Four shaft ends in a robot's wrist each need something that an M8 screw can pull against the parts on the shaft. I want one design for all four.

What it must press on, seen from the shaft's end:
- twice, a 25 mm shaft with a bearing ring and a 25 × 35 mm shim;
- once, a 20 mm gear hub with a 20 × 28 mm shim;
- once, the face of a gear with a hexagon bore, 22 mm over its corners.

Each shaft end has a central M8 thread. On the 25 mm shafts it starts at the bottom of a recess 10.5 mm wide and 1.5 mm deep; in the two gears the shaft ends 1 mm short of the gear's end. The tightest places leave 32 mm across and 5 mm in height, screw head included. The worst pull is a gear's thrust at peak torque, about 700 N, on top of the bearings' preload. It runs in oil or grease behind a seal. That makes 6,000 a year.

One size has to cover the largest opening and still fit the tightest room. The largest shaft is 25 mm, so a disc of 30 mm overlaps its shim by 2.5 mm all round. It covers the 22 mm hexagon by 4 mm, and stays within the 32 mm allowed.

Height decides the screw. A cap head would stand 8 mm above the disc, so I countersink the disc for a flat-headed M8. The head ends flush, and the whole joint is 4 mm high out of 5. The head itself is 4.96 mm high, so its cone reaches 0.96 mm below the disc, into the room above the thread. In the two gears that room is only 1 mm, so those threads need a mouth countersunk to 9 mm, or the head could land on the shaft before the disc is tight.

The countersink opens to 17.9 mm and runs down to an 11 mm hole, with a rim of about 0.5 mm left below it. The cone also centres the disc, so it needs no spigot.

I turn it from C45 bar, complete with its countersink. The steel is strong enough for the clamping force of an M8, beside which 700 N is small. The outer edges are broken by 0.3 mm.

The part in build123d (millimetres):

```python
"""End plate."""

import math
from functools import cache
from build123d import *

def stepped(start, *steps):
    """(diameter, z) points of a shaft or bore that runs from start through (diameter, end) steps."""
    ends = [start, *(z for _, z in steps)]
    return [p for (d, z), before in zip(steps, ends) for p in ((d, before), (d, z))]


EDGE = 0.5
SUNK_HEADS = {5: (11.2, 3), 8: (17.92, 5), 10: (22.4, 6)}  # ISO 10642: head and key
END_PLATE_T = 4
END_PLATE_OUT, END_PLATE_IN = stepped(0, (30, END_PLATE_T)), [*stepped(0, (11, END_PLATE_T - (SUNK_HEADS[8][0] - 11) / 2)), (SUNK_HEADS[8][0], END_PLATE_T)]


def corner_arcs(corners):
    """Anticlockwise round (u, v, radius) corners: each one's point, or the start, middle and end of its arc."""
    if sum(a[0] * b[1] - a[1] * b[0] for a, b in zip([corners[-1], *corners], corners)) < 0:
        corners = corners[::-1]
    bends = []
    for before, here, after in zip([corners[-1], *corners], corners, [*corners[1:], corners[0]]):
        at, radius = Vector(*here[:2]), here[2] if len(here) > 2 else 0
        a, b = (Vector(*before[:2]) - at).normalized(), (Vector(*after[:2]) - at).normalized()
        if radius:
            half = math.acos(a.dot(b)) / 2
            bends.append((at + a * (radius / math.tan(half)), at + (a + b).normalized() * (radius / math.sin(half) - radius), at + b * (radius / math.tan(half))))
        else:
            bends.append((at,))
    return bends


def outline(corners):
    bends, edges = corner_arcs(corners), []
    for bend, following in zip(bends, [*bends[1:], bends[0]]):
        if len(bend) > 1:
            edges.append(Edge.make_three_point_arc(*bend))
        if (following[0] - bend[-1]).length > 1e-6:
            edges.append(Edge.make_line(bend[-1], following[0]))
    return Face(Wire(edges))


def section(outside, inside=(), edge=EDGE, sharp=()):
    """The (radius, z) half section of a turned piece; its square outer corners are chamfered, but for the sharp diameters."""
    ring = [(d / 2, z) for d, z in outside]
    (_, low), (_, high) = outside[0], outside[-1]
    if not inside:
        ring += [(0, high), (0, low)]
    else:
        ring += [(0, high), (0, inside[-1][1])] * (inside[-1][1] < high) + [(d / 2, z) for d, z in reversed(inside)] + [(0, inside[0][1]), (0, low)] * (inside[0][1] > low)
    points = []
    for before, here, after in zip([ring[-1], *ring], ring, [*ring[1:], ring[0]]):
        a, b = Vector(*before) - Vector(*here), Vector(*after) - Vector(*here)
        if edge and here[0] and 2 * here[0] not in sharp and abs(a.dot(b)) < 1e-9 and a.cross(b).Z < 0 and min(a.length, b.length) > 2.7 * edge:
            points += [(here[0] + edge * v.X / v.length, here[1] + edge * v.Y / v.length) for v in (a, b)]
        else:
            points.append(here)
    return points


def turned(outside, inside=(), edge=EDGE, sharp=()):
    return Plane.XZ * outline(section(outside, inside, edge, sharp))


@cache
def make_end_plate():
    with BuildPart() as p:
        revolve(turned(END_PLATE_OUT, END_PLATE_IN, 0.3))
    return p.part


result = make_end_plate()
```
